Between the lever and the cutting punch of a bench paper punch runs this sliding part, 1,000 a year, carrying up to 2.1 kN down and about 60 N of pull. Its housing has a 12.00 mm bore, 30 mm long, below a step, and an 18.00 mm bore, 34 mm long, above it; on the step stands a spring of 17.5 mm outside and 13.9 mm inside diameter, 21 mm long at the bottom of the stroke, where it pushes up with 122 N. Measured from the step at that point, a 6 mm cross pin in a 9 mm wide lever pocket lies 46 mm up, then rises 9.95 mm and wanders 0.5 mm either side of the axis, and the 5.55 mm punch ends 10 mm below; a side hole 6.5 mm below the step must give a key access to the punch's M4 set screw at the top of the stroke, and let a 3 mm rod lock the plunger at the bottom.

The cross pin bears along a line, about 1,800 MPa at full load, so the slot needs a hard surface, while the set screw's thread must stay soft. Case-hardening steel 16MnCr5 gives both: it is turned and milled, hardened only above the cross holes, then ground.

The stem is 11.99 mm, with 0.01 mm of play to keep the punch central. A 17.95 mm shoulder takes the spring. Above it, an 8 mm tongue enters the lever's pocket.

The slot measures 7.6 × 6.2 mm. It lets the pin move 0.7 mm each way, where 0.5 mm is needed.

The punch's socket is 5.555 mm wide and 18 mm deep, with a relief at its floor for grinding. The punch pushes on that floor, so the set screw carries only the pull. Screw hole and rod hole are 10 mm apart, about one stroke, so each comes to the same side hole in turn.

The part in FreeCAD (millimetres):

```python
"""Plunger, upright; z = 0 is its lower end, 28 mm below the housing's step at the bottom of the stroke.

PIVOT_Z, ACCESS_Z and PLUNGER_Z are heights above the housing's foot, where the step lies at 81.
"""

from math import radians, sin

import FreeCAD as App
import Part
from FreeCAD import Vector

SHOULDER_FIT = 0.05
GUIDE_FIT = 0.01
SEAT_FIT = 0.005
LEAD_IN = 0.5
UNDERCUT_R = 0.5  # grinding relief at a shoulder
GRUB_D = 4
PIVOT_Z = 132
ACCESS_Z = 74.5
SHOULDER_D = 18
STEM_D = 12
LIFT_D = 6
CRANK, SWING = 13, 45  # the lift pin swings evenly about the pivot's level
LIFT_Z = -CRANK * sin(radians(SWING / 2))
STROKE = -2 * LIFT_Z
PLUNGER_Z, PLUNGER_L, STEM_L, SHOULDER_L = 53, 81, 49, 4.5
TONGUE_D, TONGUE_T, TONGUE_ROUND, TONGUE_ROOT, SLOT_L, SLOT_W = 14, 8, 6.5, 0.76, 7.6, 6.2
SLOT_Z = PIVOT_Z + LIFT_Z + (SLOT_W - LIFT_D) / 2 - PLUNGER_Z  # the lift pin lies on the slot's lower flank
SOCKET_L, SOCKET_RELIEF, SOCKET_RELIEF_L = 18, 6, 1.5
GRUB_Z = ACCESS_Z - round(STROKE) - PLUNGER_Z
LOCK_D, LOCK_Z = 3.3, ACCESS_Z - PLUNGER_Z  # a rod through the access hole holds the spring down while the pivot is fitted
HOLE_D, DIE_CLEARANCE = 5.6, 0.05  # ISO 838 filing hole, 6 +-0.5
PUNCH_D = HOLE_D - DIE_CLEARANCE
SOCKET_D = PUNCH_D + SEAT_FIT
FAR = 120  # a cut that runs out of the piece

X, Y, Z = Vector(1, 0, 0), Vector(0, 1, 0), Vector(0, 0, 1)

stem, shoulder = (STEM_D - GUIDE_FIT) / 2, (SHOULDER_D - SHOULDER_FIT) / 2
tongue, root_z = TONGUE_D / 2, STEM_L + SHOULDER_L
root_mid = UNDERCUT_R * (1 - sin(radians(45)))
round_mid = TONGUE_ROUND * (1 - sin(radians(45)))
profile = Part.Wire([
    Part.makePolygon([
        Vector(0, 0, 0),
        Vector(stem - LEAD_IN, 0, 0),
        Vector(stem, 0, LEAD_IN),
        Vector(stem, 0, STEM_L - 2 * UNDERCUT_R),
    ]),
    Part.Arc(
        Vector(stem, 0, STEM_L - 2 * UNDERCUT_R),
        Vector(stem - UNDERCUT_R, 0, STEM_L - UNDERCUT_R),
        Vector(stem, 0, STEM_L),
    ).toShape(),
    Part.makePolygon([
        Vector(stem, 0, STEM_L),
        Vector(shoulder - LEAD_IN, 0, STEM_L),
        Vector(shoulder, 0, STEM_L + LEAD_IN),
        Vector(shoulder, 0, root_z),
        Vector(tongue + UNDERCUT_R, 0, root_z),
    ]),
    Part.Arc(
        Vector(tongue + UNDERCUT_R, 0, root_z),
        Vector(tongue + root_mid, 0, root_z + root_mid),
        Vector(tongue, 0, root_z + UNDERCUT_R),
    ).toShape(),
    Part.makePolygon([
        Vector(tongue, 0, root_z + UNDERCUT_R),
        Vector(tongue, 0, PLUNGER_L - TONGUE_ROUND),
    ]),
    Part.Arc(
        Vector(tongue, 0, PLUNGER_L - TONGUE_ROUND),
        Vector(tongue - round_mid, 0, PLUNGER_L - round_mid),
        Vector(tongue - TONGUE_ROUND, 0, PLUNGER_L),
    ).toShape(),
    Part.makePolygon([
        Vector(tongue - TONGUE_ROUND, 0, PLUNGER_L),
        Vector(0, 0, PLUNGER_L),
        Vector(0, 0, 0),
    ]),
])
plunger = Part.Face(profile).revolve(Vector(0, 0, 0), Z, 360)

# Tongue, with the slot for the lift pin
for y in (TONGUE_T / 2, -TONGUE_T / 2 - FAR):
    flank = Part.makeBox(2 * SHOULDER_D, FAR, FAR, Vector(-SHOULDER_D, y, root_z))
    edges = [e for e in flank.Edges if abs(e.tangentAt(e.FirstParameter).dot(X)) > 0.9]
    plunger = plunger.cut(flank.makeFillet(TONGUE_ROOT, edges))

slot_x, slot_r = (SLOT_L - SLOT_W) / 2, SLOT_W / 2
corners = [
    Vector(-slot_x, TONGUE_T, SLOT_Z - slot_r),
    Vector(slot_x, TONGUE_T, SLOT_Z - slot_r),
    Vector(slot_x, TONGUE_T, SLOT_Z + slot_r),
    Vector(-slot_x, TONGUE_T, SLOT_Z + slot_r),
]
outline = Part.Wire([
    Part.LineSegment(corners[0], corners[1]).toShape(),
    Part.Arc(corners[1], Vector(SLOT_L / 2, TONGUE_T, SLOT_Z), corners[2]).toShape(),
    Part.LineSegment(corners[2], corners[3]).toShape(),
    Part.Arc(corners[3], Vector(-SLOT_L / 2, TONGUE_T, SLOT_Z), corners[0]).toShape(),
])
slot = Part.Face(outline).extrude(Y * (-2 * TONGUE_T))
plunger = plunger.cut(slot)

# Socket for the punch, with its grinding relief
socket = Part.makeCylinder(SOCKET_D / 2, SOCKET_L)
countersink_r = SOCKET_D / 2 + LEAD_IN
countersink = Part.makeCone(countersink_r, 0, countersink_r)
relief = Part.makeCylinder(SOCKET_RELIEF / 2, SOCKET_RELIEF_L, Vector(0, 0, SOCKET_L - SOCKET_RELIEF_L))
plunger = plunger.cut(socket).cut(countersink).cut(relief)

# Holes for the set screw and the locking rod
grub = Part.makeCylinder(GRUB_D / 2, STEM_D, Vector(0, 0, GRUB_Z), -Y)
lock = Part.makeCylinder(LOCK_D / 2, 2 * STEM_D, Vector(0, STEM_D, LOCK_Z), -Y)
result = plunger.cut(grub).cut(lock).removeSplitter()
Part.show(result)
```
